The swinging arm of a large robot hangs between a gear unit on one side and a roller bearing on the other. This is the stub shaft on the bearing side. Distances run outward from the floor of the arm's recess.

- Arm: recess 135 mm across, 6 deep; six M12 threads, 22 deep, on an 86 mm circle, the first at 30 degrees.
- Lip seal for a 135 mm shaft, from 21 to 33.
- Spherical roller bearing 120 × 180 × 46, from 34 to 80, inner ring tight on the shaft.
- A retaining disc, 132 mm across and 4 thick, lies against the bearing at 80. Its three screws are M6 on a 40 mm circle, at 60, 180 and 300 degrees.
- Over the shaft's end, an end cap begins at 91.
- Radial load at the bearing: 30 kN in work, about 120 kN once in an overrun. Slow swinging through 183 degrees.
- 120 a year.

Seal and bearing set two diameters, so the shaft is a simple stepped turning in C45. The first 34 mm measure 134.96: this one size centres in the arm's recess, carries the seal and ends in a 7.5 mm shoulder for the bearing. The rest is 120.03, a press fit of 0.03 in the inner ring.

An overrun bends it most at the arm: 120 kN × 57 mm = 6.8 kN m, which is 28 MPa in a 135 mm section. The shaft has strength to spare, so plain C45 will do.

The screws have less. On their 86 mm circle the same moment pulls the outermost with 6.8 kN m / (3 × 43 mm) = 53 kN. Class 8.8 can be tightened to only about 42 kN, and the joint would open. The screws must be class 12.9, tightened to about 65 kN each (130 N m).

Six M12 screws go in from the bearing's end. Their heads sink into 20 mm counterbores, 14 deep, so the retaining disc lies flat over them. That leaves 66 mm under each head, and 7 mm of steel between counterbore and bearing seat. The disc's three M6 threads are blind and sit inside the ring of screws.

CAD program (OpenSCAD, mm):

```openscad
// Trunnion.

$fn = 96;

PITCH = 1;         // M6
CLEARANCE = 13.5;  // M12
COUNTERBORE = 20;  // M12
LEAD_IN = 1;
PILOT_PLAY = 0.04;
THICK_PLATE = 4;
eps = 0.5;

// 23024 and its lip seal
SUPPORT_BEARING = [120, 180, 46];
SUPPORT_SEAL = [135, 165, 12];
TRUNNION_LENGTH = 80;

TRUNNION_SCREW_COUNT = 6;
TRUNNION_SCREW_CIRCLE = 86;
TRUNNION_SCREW_GRIP = 66;
TRUNNION_SCREW_SUNK = 14;

RETAINER_SCREW_SIZE = 6;
RETAINER_SCREW_LENGTH = 12;
RETAINER_SCREW_COUNT = 3;
RETAINER_SCREW_CIRCLE = 40;
RETAINER_THREAD_DEPTH = ceil(RETAINER_SCREW_LENGTH - THICK_PLATE + 1.5 * PITCH);

TRUNNION_SHOULDER = TRUNNION_LENGTH - SUPPORT_BEARING[2];
PILOT_RADIUS = (SUPPORT_SEAL[0] - PILOT_PLAY) / 2;
JOURNAL_RADIUS = SUPPORT_BEARING[0] / 2 + 0.015;
TRUNNION_SECTION = [
    [0, 0],
    [PILOT_RADIUS - LEAD_IN, 0],
    [PILOT_RADIUS, LEAD_IN],
    [PILOT_RADIUS, TRUNNION_SHOULDER],
    [JOURNAL_RADIUS, TRUNNION_SHOULDER],
    [JOURNAL_RADIUS, TRUNNION_LENGTH - LEAD_IN],
    [SUPPORT_BEARING[0] / 2 - LEAD_IN, TRUNNION_LENGTH],
    [0, TRUNNION_LENGTH]
];

module circle_of(count, diameter) {
    for (k = [0 : count - 1])
        rotate([0, 0, 180 / count + k * 360 / count])
            translate([diameter / 2, 0, 0])
                children();
}

// A through hole with its counterbore, from the bottom face up.
module clearance_hole() {
    translate([0, 0, -eps])
        cylinder(d = CLEARANCE, h = TRUNNION_SCREW_GRIP + 2 * eps);
    translate([0, 0, TRUNNION_SCREW_GRIP])
        cylinder(d = COUNTERBORE, h = TRUNNION_SCREW_SUNK + eps);
}

// A blind thread, with its mouth at z = 0 and the core drilled two pitches deeper.
module tapped_hole(d, pitch, depth) {
    translate([0, 0, -depth])
        cylinder(d = d, h = depth + eps);
    translate([0, 0, -depth - 2 * pitch])
        cylinder(d = d - pitch, h = 2 * pitch + eps);
}

module trunnion() {
    difference() {
        rotate_extrude($fn = 192)
            polygon(TRUNNION_SECTION);

        circle_of(TRUNNION_SCREW_COUNT, TRUNNION_SCREW_CIRCLE)
            clearance_hole();

        translate([0, 0, TRUNNION_LENGTH])
            circle_of(RETAINER_SCREW_COUNT, RETAINER_SCREW_CIRCLE)
                tapped_hole(RETAINER_SCREW_SIZE, PITCH, RETAINER_THREAD_DEPTH);
    }
}

trunnion();
```
